Two of these plates, 43 mm apart, hold the over-centre spring that drives a load-break switch; the spring pushes with up to 1,910 N, shared by both plates, and squeezes each between its spring pivot and its crank bearing. Measured from the crank's axis, a plate takes a 16 mm journal at the axis (15.9 mm and turning in one plate, 16.06 mm and pressed into the other), an 8 mm pivot pin that must rock 26 mm back and 97 mm up, a fixed 8 mm stop pin 38 mm forward and 38 mm up, and M8 frame bolts 9 mm forward, 76 mm down and 102 mm up. The 14 mm crank pin passes through the plate on a radius of 32 mm and sweeps 193°, from 20° above straight forward down through the bottom to the back, with 6° to spare at each end; 600 plates are needed a year.

Each plate bears 955 N, which on an 8 mm pin in 5 mm plate is 24 MPa. Mild steel S235 of 5 mm does that, and the thickness gives the pins a steady seat.

The crank pin's sweep is the awkward part, since its slot nearly cuts the bearing out of the plate. I make the slot 16 mm wide, 1 mm clear all round the pin, and no longer than the sweep with its spare. About 46 mm of plate then joins the bearing to the rest, on the upper side, where the spring's force runs.

The outline follows the holes, with 10 mm corners. It is laser-cut and stays flat. Journal, pivot and stop holes are then reamed in a jig, because their fits differ: 16 mm so that the turning journal has 0.1 mm of play and the pressed one 0.06 mm of grip, 8.1 mm so that the pivot pin can rock, and 7.96 mm so that the stop pin stays tight. Both plates are the same piece.

CAD program (build123d, mm):

```python
"""Unit cheek."""

import math
from build123d import *

def polar(radius, angle, centre=(0, 0)):
    """The (y, z) of a point at that radius and angle."""
    return centre[0] - radius * math.sin(math.radians(angle)), centre[1] - radius * math.cos(math.radians(angle))


PIN_HOLE = 8.1
DOWEL_SEAT = 7.96  # reamed under size, to grip an ISO 2338 m6 pin
BLADE_HOLE = 8.2
SHAFT_SWING = 70
OVERTRAVEL = 6  # the shaft is free to swing this far into its buffers
CHEEK_T = 5
CHEEK_OUTLINE = ((-22, 114), (-22, 76), (-55, 42), (-55, -32), (-24, -88), (8, -88), (50, -40), (50, 114))
TIE_Y = -9
TIE_Z = (-76, 102)
JOURNAL_D = 16
THROW, SEAT_R, SEAT_ANGLE = 32, 100, 195
OPENING_RUN, CLOSING_RUN = 28, 25  # the crank flies this far past dead centre before it takes the shaft along
DEAD_CENTRE = SHAFT_SWING + CLOSING_RUN  # from closed
THROW_ANGLE, CHARGE = SEAT_ANGLE - 180 + DEAD_CENTRE, DEAD_CENTRE + OPENING_RUN
THROW_SWING = CHARGE + SHAFT_SWING
THROW_PIN_D = 14
STOP_R = 54
STOP_ANGLE = 135


def rounded(points, radii):
    """A polygon with a radius at each corner; 0 leaves it sharp."""
    if sum(a[0] * b[1] - a[1] * b[0] for a, b in zip(points, [*points[1:], points[0]])) < 0:
        points, radii = points[::-1], radii[::-1]
    with BuildSketch() as outline:
        Polygon(*points, align=None)
        for point, radius in zip(points, radii):
            if radius:
                fillet(outline.vertices().sort_by_distance((*point, 0))[0], radius)
    return outline.sketch


def arc_slot(radius, start, end, width):
    with BuildSketch() as slot:
        SlotArc(Edge.make_three_point_arc(*(polar(radius, a) for a in (start, (start + end) / 2, end))), width)
    return slot.sketch


with BuildPart() as cheek:
    with BuildSketch(Plane.YZ):
        add(rounded(CHEEK_OUTLINE, [10] * len(CHEEK_OUTLINE)))
        Circle(JOURNAL_D / 2, mode=Mode.SUBTRACT)
        add(arc_slot(THROW, THROW_ANGLE - THROW_SWING - OVERTRAVEL, THROW_ANGLE + OVERTRAVEL, THROW_PIN_D + 2), mode=Mode.SUBTRACT)
        with Locations(*[(TIE_Y, z) for z in TIE_Z]):
            Circle(BLADE_HOLE / 2, mode=Mode.SUBTRACT)
        with Locations(polar(SEAT_R, SEAT_ANGLE)):
            Circle(PIN_HOLE / 2, mode=Mode.SUBTRACT)
        with Locations(polar(STOP_R, STOP_ANGLE)):
            Circle(DOWEL_SEAT / 2, mode=Mode.SUBTRACT)
    extrude(amount=CHEEK_T)

result = cheek.part
```
